The head of a delivery robot, with screen and electronics, sits on a column and leans back 20 degrees. This part is its skeleton. Datum: the column's top front edge, at its middle; x across, y ahead, z up, in mm.

- Column: 80 wide, front face y 0, with M5 threads at x ±29, z −15 and −39.
- The head's two shells clamp on it at four points, by 3.5 mm tapping screws that pass through it: x ±60, y −17, z 47 and x ±58, y −77, z 212.
- Behind it sit a computer (M3 holes 92 by 64) and an amplifier (36 by 48), placed freely. Cables and air must pass from back to front. The cable trunk comes up out of the column and must be tied.
- The shells leave 250 of width, and 240 along the lean from the column's top. The plate enters them from below, 23 above the column, through a notch 83 wide.
- Straps and hands pull with 150 N at the head's top, z 240.
- Indoors, dry; 2,000 a year.

A strap at the top pulls 255 mm above the upper screws: 150 N × 0.255 m = 38 N m. Across the screw holes 69 mm of the 80 mm neck remains. In 4 mm sheet that gives 208 MPa; in 3 mm it would be 370 MPa, over the 355 MPa yield of S355 steel. So the plate is 4 mm S355, laser-cut and zinc plated.

One bend of 20 degrees, at an 8 mm inside radius, turns the foot on the column into the leaning face, with no joint to work loose. Above the neck the plate widens to 184 mm, to reach the shells' four points and back both boards.

Eight 4.2 mm holes take pressed-in standoffs. Five openings pass cables and let air through behind the boards. They lie higher up, where the bending has dropped. Two 5 mm holes near the neck hold the trunk's cable tie.

The part in FreeCAD (millimetres):

```python
"""Head plate. The brief's datum lies at (0, 175, 905) here; the axes run the same way."""

import math
import FreeCAD as App
import Part
from FreeCAD import Vector

CLEAR = {2.5: 2.9, 3: 3.4, 4: 4.5, 5: 5.5, 6: 6.6, 8: 9}  # clearance holes, ISO 273
CLINCH_HOLE = {3: 4.2, 4: 5.4, 5: 6.4}
TIE_HOLE = 5
BOARD_EDGE = 4
AUDIO_BOARD = (44, 56)
COMPUTER = (100, 72)
COLUMN_W, COLUMN_D, COLUMN_Y = 80, 40, 135
COLUMN_TOP = 905
HEAD_LEAN = 20
lean_cos, lean_sin = math.cos(math.radians(HEAD_LEAN)), math.sin(math.radians(HEAD_LEAN))
HEAD = App.Placement(
    Vector(0, 133, 930),
    App.Rotation(Vector(-1, 0, 0), Vector(0, -lean_sin, lean_cos), Vector(0, lean_cos, lean_sin), "ZXY"),
)
HEAD_SCREWS = [(s * x, y) for x, y in ((58, 188), (60, 12)) for s in (-1, 1)]
NECK_T, NECK_R, NECK_BEND_Z, NECK_FOOT_Z = 4, 8, COLUMN_TOP, 855
NECK_SCREWS = [(x, z) for x in (-29, 29) for z in (866, 890)]
NECK_BEND = Vector(0, COLUMN_Y + COLUMN_D - NECK_R, NECK_BEND_Z)
NECK_ROOT = HEAD.inverse().multVec(NECK_BEND).y
NECK_W = HEAD.inverse().multVec(NECK_BEND).z + NECK_R  # the head plate's rear face
HEAD_PLATE = ((COLUMN_W / 2, 2), (70, 2), (92, 40), (92, 160), (68, 197))  # one half of its outline
TABLET_XY, AUDIO_XY = (34, 100), (-62, 88)
HEAD_PLATE_WAYS = ((0, 166, 96, 40), (-26, 44, 28, 14), (26, 44, 28, 14), (*TABLET_XY, 76, 50), (-62, AUDIO_XY[1], 24, 34))  # for cables and air
TRUNK_TIE_Y, TRUNK_TIE_HALF = 22, 11
AHEAD = Vector(0, 1, 0)


def corners(board):
    """A board's four screws."""
    return [(sx * (board[0] / 2 - BOARD_EDGE), sy * (board[1] / 2 - BOARD_EDGE)) for sx in (-1, 1) for sy in (-1, 1)]


def upright(shape):
    """The edges that run through the head plate's thickness, in the head's frame."""
    return [e for e in shape.Edges if e.BoundBox.ZLength > NECK_T / 2]


front = COLUMN_Y + COLUMN_D
half = [(COLUMN_W / 2, NECK_ROOT), *HEAD_PLATE]

neck = Part.makeBox(COLUMN_W, NECK_T, NECK_BEND_Z - NECK_FOOT_Z, Vector(-COLUMN_W / 2, front, NECK_FOOT_Z))
section = Part.makePlane(COLUMN_W, NECK_T, Vector(-COLUMN_W / 2, front, NECK_BEND_Z))
bend = section.revolve(NECK_BEND, Vector(1, 0, 0), HEAD_LEAN)

# the head plate, in the head's frame
outline = [Vector(x, y, NECK_W) for x, y in half + [(-x, y) for x, y in half[::-1]]]
head = Part.Face(Part.makePolygon(outline + outline[:1])).extrude(Vector(0, 0, NECK_T))
head = head.makeFillet(6, [e for e in upright(head) if e.CenterOfMass.y > NECK_ROOT + 1])

holes = [(x, y, 2) for x, y in HEAD_SCREWS]
holes += [(x, TRUNK_TIE_Y, TIE_HOLE / 2) for x in (-TRUNK_TIE_HALF, TRUNK_TIE_HALF)]
for (x, y), size in ((TABLET_XY, COMPUTER), (AUDIO_XY, AUDIO_BOARD)):
    holes += [(x + dx, y + dy, CLINCH_HOLE[3] / 2) for dx, dy in corners(size)]
cuts = [Part.makeCylinder(r, NECK_T, Vector(x, y, NECK_W)) for x, y, r in holes]
for x, y, w, h in HEAD_PLATE_WAYS:
    way = Part.makeBox(w, h, NECK_T, Vector(x - w / 2, y - h / 2, NECK_W))
    cuts.append(way.makeFillet(6, upright(way)))
head = head.cut(cuts).transformed(HEAD.toMatrix())

plate = neck.multiFuse([bend, head]).removeSplitter()
plate = plate.cut([Part.makeCylinder(CLEAR[5] / 2, NECK_T, Vector(x, front, z), AHEAD) for x, z in NECK_SCREWS])

result = plate
Part.show(result)
```
